Needed: the rail on one side of a lifting inner mast, in which the fork carriage runs. 100 a year.

Heights are from the rail's foot, depths from its back. The carriage has two rollers on this side, 75.5 mm across and 31 mm wide, 330 mm apart; they occupy depths 13.5 to 44.5 mm. Their centres travel between 26 and 1778 mm. At full load the upper one presses forward and the lower one rearward, 14.9 kN each. The carriage's side plate passes at depth 47 mm. A bronze pad on each roller's outer end, 42 mm across, reaches to depth 12.25 mm; it takes the carriage's side load and needs a flat face to slide on.

The mast's head rests on top at 1818 mm. Two M10 screws come from the rear, 18 and 62 mm below the top at depth 28 mm, and reach 10 mm into the rail. On the back, 26 mm up and 18 mm rearward of the rollers' centre line, a roller stub with a 16 x 5 mm spigot gets welded on. A second rail is welded to the back higher up. The tracks are greased and not hardened.

The rollers want two parallel tracks and their pads a web, which is a channel. Plain S355 channel, 100 x 45 mm and 12 mm thick, leaves 76 mm inside for a 75.5 mm roller, and 0.25 mm between web and pads. Channels vary by more than that as rolled, so the rollers are picked in steps of 0.5 mm and the pads shimmed to suit. Its 45 mm depth covers the roller's full width and passes the carriage plate by 2 mm. It only needs sawing to 1818 mm and drilling, and it welds well.

The track is the tight spot. Line contact gives 0.418 × √(14,900 × 210,000 / (29.4 × 37.75)) = 702 MPa, against about 750 usually allowed for unhardened S355. That is accepted, with grease.

The two M10 threads go into the rear flange. Near the top only the upper roller passes, and it bears on the front flange, so no loaded track is broken. The stub's spigot sits in a blind hole 16 mm wide and 5.5 mm deep in the back. It locates the stub for welding, and the web's inner face stays whole.

The model, in build123d:

```python
"""Near inner rail."""

from build123d import *

RAIL_W, RAIL_H, RAIL_T = 100, 45, 12
OUTER_X = -118
OUTER_Y = 344
ROLLER_GAP = 35
LOW_ROLLER_Z = 114
FOOT_SPIGOT = (16, 5)
INNER_X = -100
INNER_Y = OUTER_Y - 2 * RAIL_T - ROLLER_GAP
INNER_Z = (88, 1906)
HEAD_SCREW_Y, HEAD_SCREW_DOWN = 257, (18, 62)


def facing(at, way):
    """A place whose z points along way."""
    return Plane(origin=at, z_dir=way).location


def outline(*corners):
    """A face through corners (u, v) or (u, v, radius)."""
    with BuildSketch() as sketch:
        with BuildLine():
            Polyline(*[c[:2] for c in corners], close=True)
        make_face()
        for c in corners:
            if len(c) > 2 and c[2]:
                fillet(sketch.vertices().sort_by_distance((c[0], c[1], 0))[0], c[2])
    face = sketch.sketch.face()
    return face if face.normal_at().Z > 0 else -face


def oblong(u, v, radius=0):
    """A rectangle from u[0] to u[1] and v[0] to v[1]."""
    return outline((u[0], v[0], radius), (u[1], v[0], radius), (u[1], v[1], radius), (u[0], v[1], radius))


def rod(d, at, way, length):
    return Solid.make_cylinder(d / 2, length, Plane(origin=at, z_dir=way))


def revolved(profile, chamfers=()):
    """A body of revolution about z from its half section (r, z); chamfers: (r, z, size) at its corners."""
    with BuildPart() as part:
        with BuildSketch(Plane.XZ) as section:
            with BuildLine():
                Polyline(*profile, close=True)
            make_face()
            for r, z, size in chamfers:
                chamfer(section.vertices().sort_by_distance((r, z, 0))[0], size)
        revolve(axis=Axis.Z)
    return part.part


def cut(shape, places=(Location(),)):
    """Takes shape out of the part at hand, at each place."""
    add([place * shape for place in places], mode=Mode.SUBTRACT)


def rail(length):
    """A channel along z with its back on y = 0."""
    with BuildPart() as channel:
        with BuildSketch():
            add(oblong((-RAIL_W / 2, RAIL_W / 2), (0, RAIL_H)))
            add(oblong((RAIL_T - RAIL_W / 2, RAIL_W / 2 - RAIL_T), (RAIL_T, RAIL_H)), mode=Mode.SUBTRACT)
        extrude(amount=length)
    return channel.part


side = -1

length = INNER_Z[1] - INNER_Z[0]
with BuildPart() as inner:
    add(rail(length))
    cut(rod(10, (0, INNER_Y - HEAD_SCREW_Y, length), (side, 0, 0), RAIL_W), [Pos(0, 0, -down) for down in HEAD_SCREW_DOWN])
    cut(revolved([(0, 0), (FOOT_SPIGOT[0] / 2, 0), (FOOT_SPIGOT[0] / 2, -FOOT_SPIGOT[1] - 0.5), (0, -FOOT_SPIGOT[1] - 0.5 - 0.3 * FOOT_SPIGOT[0])]),
        [facing((side * (INNER_X - OUTER_X), 0, LOW_ROLLER_Z - INNER_Z[0]), (0, -1, 0))])

result = inner.part
```
